- Job: cover a small motor and the rotor bearing beside it on a toy drone's arm, stop the motor from creeping up out of its push fit, and let the heat of its brushes out.
- Datum: rotor axis; z = 0 on top of the arm's deck.
- Motor: 7 mm can, axis 10.39 mm inboard, top at z = 9.2. Only its rim, outside 6 mm diameter, may be pressed; the brush cap inside the rim lies 0.4 mm lower. Two 0.8 mm leads climb together beside the can, 45° to the left or to the right of the inboard direction, and bend in over the rim.
- Bearing tower: 5.8 mm across at its top, z = 8.1. A 3.9 mm sleeve turns above it.
- Propeller: its 5.9 mm stem turns from z = 10 up, and its blades sweep down to z = 13.
- Deck: 0.9 mm thick, lowered on last; its opening will follow your outline.
- 400,000 a year, dry use.

Two round bodies of different height need one cover, so the cap is a 13 mm dome over the motor joined to a lower hood over the tower. It is moulded in ABS with a 1.1 mm wall.

The dome ends at z = 12.1, about 1 mm under the blades. Inside it leaves nearly 2 mm round the can for the 0.8 mm leads. Three pegs stop 0.1 mm above the can's rim and hold the motor down. They stand at 70° to either side of the rotor and straight inboard, which keeps them out of the leads' way.

The hood rests on the tower, and its 4.8 mm hole clears the turning sleeve by 0.45 mm all round. Its top at z = 9.2 stays 0.8 mm below the propeller's stem.

A flange 1 mm thick lies under the deck, so the deck traps the cap without screws. Eight slots, 1 mm wide, cut the dome's upper edge beside the brushes.

The part in CadQuery (millimetres):

```python
"""Motor cap. Heights are above the floor that the drone stands on: the brief's z = 0 is DECK_Z. The rotor axis is at x = 0, and +x points outboard."""

import math
import cadquery as cq

DECK_Z = 88.4
WALL, THIN = 0.9, 1  # shells, small mouldings
DRAFT = 1
PLAY = 0.1
POD_FLOOR_Z = 77.5
MODULE = 0.3
PINION_TEETH = 9
GEAR_TEETH = 60
MESH_ROOM = 0.04
MOTOR_X = -MODULE * (PINION_TEETH + GEAR_TEETH) / 2 - MESH_ROOM
MOTOR_L = 20
MOTOR_Z = 77.6  # its front face
TOWER_Z = (POD_FLOOR_Z + WALL, 96.5)
CAP_R, CAP_TOWER_R, CAP_LINK_R = 6.6, 4.4, 5.2
CAP_Z, CAP_DOME, CAP_ROUND, CAP_HOLE = 100.5, 0.5, 1.2, 4.8
CAP_SLOTS, CAP_SLOT_W, CAP_SLOT_Z, CAP_SLOT_R = range(-126, 127, 36), 1, 94.5, 4.6  # degrees from the arm
CAP_DIMPLE = (2, 0.2)  # round the gate mark on its crown: diameter, depth
CAP_WALL, CAP_FLANGE, CAP_FOOT_Z = 1.1, 0.9, DECK_Z - WALL - THIN
CAP_STOPS, CAP_STOP_R, CAP_STOP_D = (-70, 70, 180), 3.25, 1.2  # pegs over the rim of the can, which keep the motor down


def sloped(degrees, length):
    return math.tan(math.radians(degrees)) * abs(length)


def rib(xs, ys, tip_z, root_z):
    """A drafted rib or pocket along z, xs by ys at its tip."""
    grow = 2 * sloped(DRAFT, root_z - tip_z)
    length, width = abs(xs[1] - xs[0]), abs(ys[1] - ys[0])
    return (
        cq.Workplane("XY", origin=(sum(xs) / 2, sum(ys) / 2, tip_z))
        .rect(length, width)
        .workplane(offset=root_z - tip_z)
        .rect(length + grow, width + grow)
        .loft(ruled=True)
    )


def teardrop(z, big, small_x, small):
    """Two circles and their tangents, at height z; the first lies on the rotor axis."""
    cos = (big - small) / small_x
    sin = math.sqrt(1 - cos * cos)
    way = math.copysign(1, small_x)
    return (
        cq.Workplane("XY", origin=(0, 0, z))
        .moveTo(big * cos, big * sin)
        .threePointArc((-way * big, 0), (big * cos, -big * sin))
        .lineTo(small_x + small * cos, -small * sin)
        .threePointArc((small_x + way * small, 0), (small_x + small * cos, small * sin))
        .close()
    )


def cap_body(inward):
    """The cap's outside, or the room in it."""
    foot = CAP_FOOT_Z - bool(inward)
    less = inward + sloped(DRAFT, CAP_Z - DECK_Z)
    top = CAP_Z - inward
    rim_r = CAP_R - less
    dome_r = (rim_r**2 + CAP_DOME**2) / (2 * CAP_DOME)
    half_way = (MOTOR_X - rim_r / 2, top - dome_r + math.sqrt(dome_r**2 - rim_r**2 / 4))
    body = (
        cq.Workplane("XZ")
        .moveTo(MOTOR_X, top)
        .threePointArc(half_way, (MOTOR_X - rim_r, top - CAP_DOME))
        .lineTo(MOTOR_X - CAP_R + inward - sloped(DRAFT, DECK_Z - foot), foot)
        .lineTo(MOTOR_X, foot)
        .close()
        .revolve(360, (MOTOR_X, 0), (MOTOR_X, 1))
        .faces("%CONE")
        .edges(">Z")
        .fillet(max(CAP_ROUND - inward, 0.3))
    )
    height = TOWER_Z[1] + CAP_WALL - inward - foot
    grow = sloped(DRAFT, height) - less
    tower = teardrop(foot, CAP_TOWER_R + grow, MOTOR_X, CAP_LINK_R + grow).extrude(height, taper=DRAFT)
    body = body.union(tower)
    if not inward:
        body = body.faces("+Z").edges().filter(lambda e: e.BoundingBox().xmax > -1).fillet(0.5)
    return body


flange = teardrop(CAP_FOOT_Z, CAP_TOWER_R + CAP_FLANGE, MOTOR_X, CAP_LINK_R + CAP_FLANGE).extrude(THIN)
hole = cq.Workplane("XY", origin=(0, 0, TOWER_Z[1] - 1)).circle(CAP_HOLE / 2).extrude(CAP_Z - TOWER_Z[1] + 1)
cap = cap_body(0).union(flange).cut(cap_body(CAP_WALL)).cut(hole)

stop_z = MOTOR_Z + MOTOR_L + PLAY
stop_l = CAP_Z - CAP_WALL / 2 - stop_z
for a in CAP_STOPS:
    x = MOTOR_X + CAP_STOP_R * math.cos(math.radians(a))
    y = CAP_STOP_R * math.sin(math.radians(a))
    cap = cap.union(
        cq.Solid.makeCone(CAP_STOP_D / 2, CAP_STOP_D / 2 + sloped(DRAFT, stop_l), stop_l, cq.Vector(x, y, stop_z))
    )

dimple_r, dimple_depth = CAP_DIMPLE[0] / 2, CAP_DIMPLE[1]
cap = cap.cut(
    cq.Solid.makeCone(dimple_r - dimple_depth, dimple_r, dimple_depth, cq.Vector(MOTOR_X, 0, CAP_Z - dimple_depth))
)

slot = rib((CAP_SLOT_R, CAP_R + 1), (-CAP_SLOT_W / 2, CAP_SLOT_W / 2), CAP_SLOT_Z, CAP_Z + 1)
for a in CAP_SLOTS:
    cap = cap.cut(slot.rotate((0, 0, 0), (0, 0, 1), 180 + a).translate((MOTOR_X, 0, 0)))

result = cap
```
